Please design the shaft of our propeller motor. Heights are from the motor's mounting face.

Two ball bearings, bore 3.175, sit at 0 to 4 and 18.5 to 22.5. The rotor bell is pressed on from 23 to 28.5, with a bore of 3.15, and an M3 set screw in it points at the shaft at height 25.7. A 0.5 mm shim ring on the shaft fills the gap between the upper bearing and the bell. A collet with a 3.175 bore grips from 29 upward; its bore ends at 41. Below the lower bearing, a 0.6 mm thick E-clip for a 2.3 mm groove keeps the rotor from lifting out, with 0.1 mm of end play. There is 3 mm free below height -2.

The propeller pulls up with 10 N and takes up to 0.18 N m at 8,000 rpm, outdoors. Quantity: 600 a year.

One diameter can serve every neighbour. At 3.17 mm the shaft slides into the bearings and the collet with 0.005 mm of play, and presses into the bell with 0.02 mm of interference. A plain cylinder can be ground centreless, which is quick at 600 a year. The ends and groove are turned first, then the part is hardened and ground.

I choose stainless 420 because it hardens and stands outdoor damp. Strength is no worry: 0.18 N m gives 29 MPa of shear in the full round, and 10 N on the 2.3 mm groove core gives 2.4 MPa.

The shaft runs from -2 to 40, so it stops 1 mm short of the collet's floor. The groove lies directly under the lower bearing and is 0.7 mm wide, which with the 0.6 mm clip sets the end play. A flat 4 mm long and 0.285 mm deep, centred at 25.7, gives the set screw a seat. Both ends have a 0.3 mm lead-in.

CAD program (build123d, mm):

```python
"""Motor shaft."""

from build123d import *

BREAK = 0.3  # lead-in of the shaft's ends
RING_Z = 5
RING_H = 16
BELL_Z = RING_Z + RING_H
SHAFT_D, SHAFT_FROM, SHAFT_TO = 3.17, -2, 40
GRUB_Z = 4.7
FLAT_R = 1.3
FLAT_L = 4
CLIP_GROOVE = 2.3
CLIP_GROOVE_W = 0.7


def turned(profile):
    """The solid of a half section, given as (radius, height) corners."""
    with BuildPart() as piece:
        with BuildSketch(Plane.XZ):
            Polygon(*profile, align=None)
        revolve(axis=Axis.Z)
    return piece.part


r, groove = SHAFT_D / 2, CLIP_GROOVE / 2
with BuildPart() as shaft:
    add(turned([(0, SHAFT_FROM), (r - BREAK, SHAFT_FROM), (r, SHAFT_FROM + BREAK), (r, -CLIP_GROOVE_W), (groove, -CLIP_GROOVE_W), (groove, 0), (r, 0),
                (r, SHAFT_TO - BREAK), (r - BREAK, SHAFT_TO), (0, SHAFT_TO)]))
    with Locations((-FLAT_R, 0, BELL_Z + GRUB_Z)):
        Box(SHAFT_D, SHAFT_D, FLAT_L, align=(Align.MAX, Align.CENTER, Align.CENTER), mode=Mode.SUBTRACT)

result = shaft.part
```
